A technician hooks a finger into this part to release a network plug and draw it out of a crowded switch. It is fixed to a metal bridge behind the plug. Millimetres from the middle of the bridge, y toward the cable, z up.
- Bridge: 0.4 thick, y -3 to 3, 18.35 over its outer faces, with both ends bent down. Four 2.4 holes at x ±2 and ±6.
- Neighbouring plugs leave 19 of width.
- Up to y 10 stay within z 0.8, level with the top of the plug's envelope; farther back the part may rise.
- The cable runs underneath along y, its covering reaching up to z -0.9.
- Pull 30 N along y, with a gloved or bare finger; air to 70 °C; flame retardant.
- 50,000 a year.

The grip has to be soft, hold 30 N and stay on a thin strip without fasteners. I mould TPU straight over the bridge. The plastic is 1.6 mm thick, which leaves 0.6 mm above and below the metal, and it runs through the four holes. They carry the pull in shear at 30/(4 x 2 x 4.5) = 0.8 MPa, without counting on adhesion.

From the bridge's middle it runs back 40 mm as a loop, 18.8 mm wide, inside the 19 mm limit. The opening is 28 x 13.8 mm for a fingertip. The two rims beside it are 2.5 mm wide, so 30 N gives 3.8 MPa.

Close to the plug the tab lies just over the cable. Its last part rises 3.2 mm in a gentle S, so that a finger can get under the end. The end corners are rounded at 8.4 mm.

The model, in OpenSCAD:

```openscad
// QSFP pull tab. Its origin is the middle of the bridge, onto which it shrinks.

$fn = 96;

QSFP_WIDE = 18.35;
JOINT_Z = 4.25; // the shells meet on the cable's axis
PLAY = 0.05;
CHANNEL_DEEP = 0.45;
STRIP_T = 0.4;
STRIP_R = 0.4;
BRIDGE_Y = [73, 79];
BRIDGE_HOLE = 2.4;
BRIDGE_HOLE_X = [-6, -2, 2, 6];
TAB_Y = [BRIDGE_Y[0], 116];
TAB_Z = [10.3, 11.9];
TAB_WIDE = 18.8;
TAB_RIM = 2.5;
LOOP_Y = [81, 109];
FLARE_Y = [90, 107]; // the tab's end stands off the cable
FLARE = 3.2;
FLARE_R = 20;
EPS = 0.01;

function span(pair) = pair[1] - pair[0];
function mid(pair) = (pair[0] + pair[1]) / 2;
function arc(centre, r, from, to, steps = 12) = [
    for (i = [0 : steps])
        let (a = from + (to - from) * i / steps)
        centre + r * [cos(a), sin(a)]
];

SLIDER_X = QSFP_WIDE / 2 - CHANNEL_DEEP + PLAY + STRIP_T / 2;
BRIDGE_Z = mid(TAB_Z);

// A rectangle standing on the x axis, with round upper corners.
module arch(wide, high, r) {
    hull() {
        for (side = [-1, 1])
            translate([side * (wide / 2 - r), high - r]) circle(r);
        translate([-wide / 2, 0]) square([wide, EPS]);
    }
}

// The metal bridge with its bent ends, which the tab is moulded around.
module bridge() {
    high = BRIDGE_Z - JOINT_Z;
    difference() {
        translate([0, BRIDGE_Y[1], JOINT_Z])
            rotate([90, 0, 0])
                linear_extrude(span(BRIDGE_Y) + EPS)
                    difference() {
                        arch(2 * SLIDER_X + STRIP_T, high + STRIP_T / 2, STRIP_R + STRIP_T);
                        translate([0, -EPS])
                            arch(2 * SLIDER_X - STRIP_T, high - STRIP_T / 2 + EPS, STRIP_R);
                    }
        // holes that key the moulded tab
        for (x = BRIDGE_HOLE_X)
            translate([x, mid(BRIDGE_Y), TAB_Z[0]])
                cylinder(d = BRIDGE_HOLE, h = span(TAB_Z));
    }
}

// The tab's side profile, wider than the tab.
module flare() {
    thick = span(TAB_Z);
    turn = atan2(FLARE, span(FLARE_Y));
    reach = (FLARE_R + thick / 2) * tan(turn / 2);
    // each bend's low and top arcs share a centre
    first = [FLARE_Y[0] - reach, TAB_Z[1] + FLARE_R];
    last = [FLARE_Y[1] + reach, TAB_Z[0] + FLARE - FLARE_R];

    rotate([90, 0, 90])
        linear_extrude(2 * TAB_WIDE, center = true)
            polygon(concat(
                [[TAB_Y[0], TAB_Z[0]]],
                arc(first, FLARE_R + thick, -90, -90 + turn),
                arc(last, FLARE_R, 90 + turn, 90),
                [[TAB_Y[1], TAB_Z[0] + FLARE], [TAB_Y[1], TAB_Z[1] + FLARE]],
                arc(last, FLARE_R + thick, 90, 90 + turn),
                arc(first, FLARE_R, -90 + turn, -90),
                [[TAB_Y[0], TAB_Z[1]]]
            ));
}

module plan() {
    translate([0, TAB_Y[0]])
        arch(TAB_WIDE, span(TAB_Y), TAB_WIDE / 2 - 1);
}

module loop() {
    wide = TAB_WIDE - 2 * TAB_RIM;
    hull()
        for (y = [LOOP_Y[0] + wide / 2, LOOP_Y[1] - wide / 2])
            translate([0, y]) circle(d = wide);
}

module tab() {
    difference() {
        intersection() {
            translate([0, 0, TAB_Z[0] - EPS])
                linear_extrude(span(TAB_Z) + FLARE + 2 * EPS)
                    difference() {
                        plan();
                        loop();
                    }
            flare();
        }
        bridge();
    }
}

translate([0, -mid(BRIDGE_Y), -BRIDGE_Z]) tab();
```
